We need 300 covers a year for the control base of a bench furnace, to keep hands away from 230 V parts and to come off for service. The base is a sheet-metal box, 340 mm wide and 274.8 mm deep at its top rim, on which the cover stands flush all round. Two stiffening channels, 24 mm wide, 300 mm long and 12 mm high, are fixed under the cover, with their middles 45 and 227 mm in front of its rear edge. They stand on cross members in the box, 1.5 mm below the rim. M4 screws with 8 mm washers hold the channels to these members, 100 mm either side of the centre line, and are put in and tightened from above. The furnace's hot body hangs 323 mm higher.

This is a shallow tray turned upside down, cut from one blank of 1.5 mm DC01 and folded on the press brake. The stiffening channels carry the span, so the sheet itself can stay thin.

The height comes from those channels. They are 12 mm high and start 1.5 mm below the rim, which leaves 10.5 mm above it. Adding the sheet's 1.5 mm gives lips 12 mm high, so the lips meet the rim just as the channels meet the cross members.

The lips at front and rear run the full 340 mm and cover the ends of the side lips. Small reliefs at the corners let all four be folded from one blank.

The screws clamp the channels, not the top sheet, so the four holes above them only have to let a washer and a driver through. At 8.5 mm they pass the 8 mm washer, and the screw heads lie sunk below the surface.

CAD program (build123d, mm):

```python
"""Lid, the way up it is fitted: z = 0 is the box's rim, and y = 0 lies 150 mm in front of the rear edge."""

import math
from build123d import *

SHEET = 1.5  # casings; bends have an inside radius of one thickness unless another is named
MOUNT_ALONG, MOUNT_ACROSS = 200, 182  # pitches of the four holes: side to side, front to back
BASE_W, BASE_D, BASE_H = 340, 300, 150
FOOT_H = 20
LID_H, APRON, SLOPE = 12, 24, 15
BOX_H = BASE_H - FOOT_H - LID_H
SET_BACK = (BOX_H - APRON) * math.tan(math.radians(SLOPE))
LID_HOLE = 8.5
RAILS = [BASE_D / 2 - 45 - k * MOUNT_ACROSS for k in (0, 1)]
Z = Vector(0, 0, 1)
BOTH = (-1, 1)


def folded(points, thickness, plane=Plane.XY, radii=None):
    """The section of a bent sheet that lies to the left of the points; radii names larger inside radii by point."""
    line = [Vector(p) for p in points]
    normals = [Z.cross(b - a).normalized() for a, b in zip(line, line[1:])]
    pairs = list(zip([normals[0], *normals], [*normals, normals[-1]]))
    other = [p + (a + b) * (thickness / (1 + a.dot(b))) for p, (a, b) in zip(line, pairs)]
    with BuildSketch() as section:
        Polygon(*line, *other[::-1], align=None)
        for k, (a, b) in enumerate(pairs[1:-1], 1):
            radius = (radii or {}).get(k, thickness)
            inner, outer = (other[k], line[k]) if a.cross(b).Z > 0 else (line[k], other[k])
            fillet(section.vertices().sort_by_distance(inner)[0], radius)
            fillet(section.vertices().sort_by_distance(outer)[0], radius + thickness)
    return plane * section.sketch


LID_SCREWS = [Pos(s * MOUNT_ALONG / 2, y, BOX_H) for y in RAILS for s in BOTH]

half, front, rear, bend = BASE_W / 2, SET_BACK - BASE_D / 2, BASE_D / 2, 2 * SHEET
with BuildPart() as lid:
    extrude(folded([(rear, 0), (rear, LID_H), (front, LID_H), (front, 0)], SHEET, Plane.YZ), amount=half - bend, both=True)
    extrude(folded([(half, 0), (half, LID_H), (-half, LID_H), (-half, 0)], SHEET, Plane.XZ.offset(bend - rear)), amount=rear - front - 2 * bend)
    with BuildSketch():  # the lips close at the corners, under the bend reliefs
        with Locations((0, (front + rear) / 2)):
            with GridLocations(0, rear - front - SHEET, 1, 2):
                Rectangle(BASE_W, SHEET)
            with GridLocations(BASE_W - SHEET, 0, 2, 1):
                Rectangle(SHEET, rear - front - 2 * SHEET - 0.5)
    extrude(amount=LID_H - bend - 0.5)
    with Locations(*LID_SCREWS):
        Hole(LID_HOLE / 2, BASE_H)

result = lid.part
```
